Fitters reach a robot's drives through one large opening in the cabinet's back; this panel closes it and carries the ventilation. Datum: the opening's lower left corner, seen from inside, in mm.

- Opening: (0, 0), (1030, 0), (1030, 480), (1130, 820), (0, 820)
- Only the rail above and the sill below confine the panel, and the sill's rounded edge lies 1 mm lower where the panel stands over it; at both ends the panel laps the end panels' edges, flush with their outsides
- Posts tapped M5 at x = 27, 600, 1003 and y = 80, 410, 740
- Shouldered screws stand in the outer posts at (27, 785) and (1003, 785): shoulder 8, head 13
- Filter fan, 1.7 kg, centred at (280, 160), and outlet filter, 0.4 kg, at (750, 670); each has a 223 mm square frame, a 255 mm grille and 4.5 mm fixing holes on a 238 mm square
- One fitter must be able to take it off and refit it
- It must be earthed
- Yearly need: 100

One fitter has to handle it, so weight comes first. In 2 mm DC01 the panel weighs about 12 kg, and 14 with fan and filter. That is too much to hold up while driving nine screws, so it hangs.

Two 14 mm holes pass over the 13 mm heads. Their centres lie 3 mm below the screws, so the panel drops 3 mm and rests on the shoulders behind the heads. To let it lift off again, its top edge stops 4 mm short of the opening. The nine screw holes are 6.5 mm for M5, which forgives the posts' welding tolerance.

The outline, two 224 mm square openings and the larger holes are laser-cut in one setting; the filters' pilots and the earth stud's hole are drilled, and nothing is bent. Grilles go on with tapping screws in 3.3 mm pilots. Holes for two bow handles and a pressed earth stud complete it, and it is painted apart from the frame because it comes off.

The model, in OpenSCAD:

```openscad
// Service panel, seen from inside: x to the right, y up, z = 0 on its outer face. The brief's datum lies at (-900, 170).

$fn = 96;
eps = 0.01;

function both(v) = [-v, v];
function row(pitch, count) = [for (k = [0 : count - 1]) pitch * (k - (count - 1) / 2)];

CLEAR_M5 = 5.5;
TAPPING_PILOT = 3.3;  // pan-head screw for thin sheet
CAB_TOP = 1100;
CAB_LEFT = -900;
CAB_RIGHT = 230;
CAB_FOOT = 130;
CAB_BOTTOM = 110;
CAB_KNEE = 650;
TOP_T = 20;
SKIN = 2;
// box tubes: width, height, wall, corner
RAIL = [50, 90, 3, 5];
SILL = [60, 60, 3, 5];
POST = [50, 50, 5, 7];
SILL_TOP = CAB_BOTTOM + SILL[1];
RAIL_BOTTOM = CAB_TOP - TOP_T - RAIL[1];
POST_MID = (RAIL_BOTTOM + SILL_TOP) / 2;
POST_X = [CAB_LEFT + SKIN + POST[0] / 2, -300, CAB_FOOT - SKIN - POST[0] / 2];
POST_HOLES = row(330, 3);
PANEL_HOLE = 6.5;
// the service panel hangs behind two heads until it is lifted
HANGER_D = 8;
HANGER_HOLE = 14;
HANGER_Z = 375;
HANGERS = [for (x = [POST_X[0], POST_X[2]]) [x, POST_MID + HANGER_Z]];
PANEL_LIFT = 4;
HANDLE_SPAN = 120;
HANDLES = [[-760, 720], [40, 720]];
FILTER_CUTOUT = 224;
FILTER_CORNER = 2;
FILTER_SCREWS = [for (x = both(119), y = both(119)) [x, y]];
FILTERS = [[-620, 330], [-150, 840]];
EARTH_STUD = [6, 15];
DOOR_EARTH = [-825, 340];

module side_outline() {
    polygon([
        [CAB_LEFT, SILL_TOP],
        [CAB_FOOT, SILL_TOP],
        [CAB_FOOT, CAB_KNEE],
        [CAB_RIGHT, RAIL_BOTTOM],
        [CAB_LEFT, RAIL_BOTTOM]
    ]);
}

module filter_opening() {
    offset(r = FILTER_CORNER)
        square(FILTER_CUTOUT - 2 * FILTER_CORNER, center = true);
    for (p = FILTER_SCREWS)
        translate(p) circle(d = TAPPING_PILOT);
}

module openings() {
    for (p = FILTERS)
        translate(p) filter_opening();

    for (x = POST_X, z = POST_HOLES)
        translate([x, POST_MID + z]) circle(d = PANEL_HOLE);

    for (p = HANGERS)
        translate(p + [0, (HANGER_D - HANGER_HOLE) / 2]) circle(d = HANGER_HOLE);

    for (p = HANDLES, side = both(HANDLE_SPAN / 2))
        translate(p + [0, side]) circle(d = CLEAR_M5);

    translate([0, RAIL_BOTTOM])
        square([2 * (CAB_RIGHT - CAB_LEFT), 2 * PANEL_LIFT], center = true);

    translate(DOOR_EARTH) circle(d = EARTH_STUD[0]);
}

difference() {
    linear_extrude(SKIN) side_outline();
    translate([0, 0, -eps]) linear_extrude(SKIN + 2 * eps) openings();
}
```
